We need the piece by which a wall-hung robot box hooks onto its wall strip. One person lowers the box onto the strip, and it must draw itself against the wall under its own weight.

The wall strip is 15 mm thick and 266 long, with a 45° bevel along its top that rises away from the wall. The box's back stands 2.2 mm off the wall. Your piece lies flush with that back, and its lowest edge sits 236 mm above the box's bottom. Above that edge 45 mm of height is free.

It spans the box between two plywood side rails, 9 mm thick, with inner faces 272 mm apart. They may be cut up to 4 mm deep to receive it.

Allow 3 kg for the box, so 30 N, entering from the two ends and carried along the strip. Indoors, dry. One is needed.

A 45° hook turns the box's weight into a pull toward the wall, so the piece is a bevelled strip that matches the one on the wall. Beech is hard enough for the sliding edge, and the shop only saws it to length from bevelled stock.

The length is 280 mm: 272 between the rails plus 4 mm into each. The housed ends carry the weight on wood, and the glue holds them against the pull toward the wall.

The section is 15 thick, 30 high at the back and 17 at the front. The bevel takes 13 mm and ends in a 2 mm land, because a feather edge would chip when the box is lowered on.

Bending is small. 30 N spread over 272 mm gives 30 x 272 / 8 = 1,020 N mm. On the 15 x 17 core alone that is 1.4 MPa, and the hook's equal pull toward the wall adds 1.6.

The model, in CadQuery:

```python
"""Box cleat, drawn upside down: +y points down in the box, from the upper edge at y = 0 to the bevelled lower edge.

Its back lies on z = 0, and +z points away from the wall.
"""

import cadquery as cq

BOARD = 290
RAIL_T = 9
REBATE = 4  # depth of the housing in each side rail
CLEAT_T = 15
CLEAT_LAND = 2
CLEAT_BEVEL = CLEAT_T - CLEAT_LAND
BOX_CLEAT_W, BOX_CLEAT_L = 30, BOARD - 2 * (RAIL_T - REBATE)


def cleat_outline(width):
    return [(0, 0), (width, 0), (width, CLEAT_LAND), (width - CLEAT_BEVEL, CLEAT_T), (0, CLEAT_T)]


length = BOX_CLEAT_L
width = BOX_CLEAT_W

result = (
    cq.Workplane("YZ")
    .polyline(cleat_outline(width))
    .close()
    .extrude(length / 2, both=True)
)
```
